- Front cover of a switchgear truck, which the operator sees and touches when the door is open.
- Datum: the truck's middle plane, and the chassis top for heights.
- Two side walls offer M6 threads in their front flanges, 274 mm to each side, at heights of 48, 423 and 798 mm.
- The truck's top plate lies at 838 mm. Its front edge is 7 mm behind those flanges' front faces.
- The truck passes between door posts 656 mm apart. Covers on the posts' inner faces, with their screw heads, stand 5.3 mm inward on each side.
- A 5 mm thick catch arm, 85 mm left of the middle, stays behind as the truck moves in. It stands up to 18 mm above the chassis top.
- Hand pressure only; visible finish. 300 a year.

This is a visible cover without much load, so it is 2 mm DC01, laser-cut, folded and powder coated. It is 640 mm wide and leaves 8 mm to each door post, and 2.7 mm to the screw heads on the posts' covers.

Both sides and the top are folded back 18 mm. The folds stiffen the sheet and hide its edges. The top fold lies 1 mm above the top plate and laps 9 mm over it, so no gap opens towards the wiring behind. The lower edge stays flat, 3 mm above the chassis.

The catch arm has to pass under the panel as the truck moves. A notch 12 mm wide and 20 mm high in the lower edge lets it through, with 3.5 mm on each side and 5 mm above.

Six Ø6.6 holes match the threads in the side walls. With six screws out, the panel comes off and the transformer terminals can be reached.

With plain screws the panel wouldn't be reliably earthed: the powder coat parts it from the side walls and lies under the screw heads, while 230 V wires run behind it. So the two top screws each have a toothed conical contact washer for M6 under the head, which cuts through the coat to the steel and earths the panel through the screw and the thread in the earthed flange. The washers go back with the screws whenever the panel has been off.

The part in build123d (millimetres):

```python
"""Truck panel. Its origin is on the truck's middle plane, at the panel's front face and lower edge, 3 mm above the chassis top; y runs rearward, z up.
PANEL_Z, TRUCK_TOP and the screws' heights count from the floor, 642 mm below the chassis top."""

import itertools
from math import cos, radians, tan
from build123d import *

RIGHT = (1, 0, 0)
REAR = (0, 1, 0)
FRONT = (0, -1, 0)
UP = (0, 0, 1)
CUT = Mode.SUBTRACT
T = 2
LIP = 35
CATCH_X = -85
CHEEK_X = 292
CHEEK_LIP = 27
TRUCK_TOP = 1480
PANEL_X, PANEL_Y, PANEL_Z, PANEL_NOTCH = 320, 10, 645, (12, 20)
CLEAR = {3: 3.4, 4: 4.5, 5: 5.5, 6: 6.6, 8: 9, 10: 11, 12: 13.5, 16: 17.5}


def opposite(way):
    return tuple(-v for v in way)


def about(middle, size):
    return middle - size / 2, middle + size / 2


def spread(first, last, count):
    return [first + (last - first) * k / (count - 1) for k in range(count)]


def seat(way, x, y, z):
    """A place whose z axis points the given way."""
    return Plane((x, y, z), x_dir=REAR if way[0] else RIGHT, z_dir=way).location


def row(way, *coordinates):
    """Places at every combination of the x, y and z given."""
    return [seat(way, *point) for point in itertools.product(*(c if isinstance(c, (tuple, list)) else [c] for c in coordinates))]


def both(way, x, y, z):
    """A row on the right, then its mirror image on the left."""
    return row(way, x, y, z) + row((-way[0], *way[1:]), -x, y, z)


PANEL_AT = Pos(0, PANEL_Y, PANEL_Z)
PANEL_SCREWS = both(FRONT, CHEEK_X - CHEEK_LIP + 9, PANEL_Y, spread(690, 1440, 3))  # contact washers under the top two heads earth the panel


def outline(corners, radius=0):
    with BuildSketch() as sketch:
        with BuildLine():
            Polyline(*corners, close=True)
        make_face()
        if radius:
            fillet(sketch.vertices(), radius)
    return sketch.sketch


def window(us, vs, radius=0):
    return outline([(us[0], vs[0]), (us[1], vs[0]), (us[1], vs[1]), (us[0], vs[1])], radius)


def folded(path, t=T, radius=None):
    """The section of a folded sheet. The path runs along the face that is outside at the first bend; radius: one inside radius, or a list of them."""
    radii = radius if isinstance(radius, list) else [radius or t] * len(path)
    points = [Vector(p) for p in path]
    ways = [(b - a).normalized() for a, b in zip(points, points[1:])]
    turns = [1 if a.cross(b).Z > 0 else -1 for a, b in zip(ways, ways[1:])]
    into = [Vector(-w.Y, w.X) * turns[0] for w in ways]
    with BuildSketch() as sketch:
        with BuildLine():
            for depth in (0, t):
                last = points[0] + into[0] * depth
                for k, turn in enumerate(turns):
                    a, b = ways[k : k + 2]
                    half = radians(a.get_angle(b)) / 2
                    r = radii[k] + (t - depth if turn == turns[0] else depth)
                    corner = points[k + 1] + (into[k] + into[k + 1]).normalized() * (depth / cos(half))
                    start, end = corner - a * (r * tan(half)), corner + b * (r * tan(half))
                    Line(last, start)
                    ThreePointArc(start, corner + (b - a).normalized() * (r / cos(half) - r), end)
                    last = end
                Line(last, points[-1] + into[-1] * depth)
            Line(points[0], points[0] + into[0] * t)
            Line(points[-1], points[-1] + into[-1] * t)
        make_face()
    return sketch.sketch


def prism(way, span, sketch, mode=Mode.ADD):
    """Extrudes a sketch over a span along a way. The sketch is drawn in the other two of x, y and z."""
    plane = Plane.YZ if way[0] else Plane.XZ if way[1] else Plane.XY
    extrude(Pos(Vector(way) * span[0]) * (plane * sketch), span[1] - span[0], dir=way, mode=mode)


def block(xs, ys, zs, mode=Mode.ADD):
    prism(UP, zs, window(xs, ys), mode)


def flange(edge, place, span, way, height=LIP, t=T, level=0):
    """Folds a flange toward way on the edge that faces edge; place is the coordinate of its outer face."""
    across = Vector([abs(v) for v in edge])
    along = Vector([1 - abs(a) - abs(b) for a, b in zip(edge, way)])
    plane = Plane(across * place + along * span[0] + Vector(way) * level, x_dir=edge, z_dir=Vector(edge).cross(Vector(way)))
    extrude(plane * folded([(-3 * t, 0), (0, 0), (0, height)], t), span[1] - span[0], dir=along)


def pan(way, us, vs, lips=(LIP,) * 4, t=T):
    """A sheet of these outer sizes; lips are the flanges at the two ends of us, then of vs."""
    spans = [(s[0] + 2 * t * bool(a), s[1] - 2 * t * bool(b)) for s, a, b in ((us, *lips[:2]), (vs, *lips[2:]))]
    prism(way, (0, t), window(*spans))
    u, v = [axis for axis, used in zip((RIGHT, REAR, UP), way) if not used]
    for edge, place, span, height in zip((opposite(u), u, opposite(v), v), (*us, *vs), (spans[1], spans[1], spans[0], spans[0]), lips):
        if height:
            flange(edge, place, span, way, height, t)


def drill(places, d, at=Location(), span=(-9, 0)):
    """Holes under fasteners at these places, in a piece that stands at at."""
    with Locations(*[at.inverse() * p * Pos(0, 0, sum(span) / 2) for p in places]):
        Cylinder(d / 2, span[1] - span[0], mode=CUT)


with BuildPart() as panel:
    pan(REAR, (-PANEL_X, PANEL_X), (0, TRUCK_TOP + 3 - PANEL_Z), (18, 18, 0, 18))
    block(about(CATCH_X, PANEL_NOTCH[0]), (0, T), (0, PANEL_NOTCH[1]), CUT)
    drill(PANEL_SCREWS, CLEAR[6], PANEL_AT)

result = panel.part
```
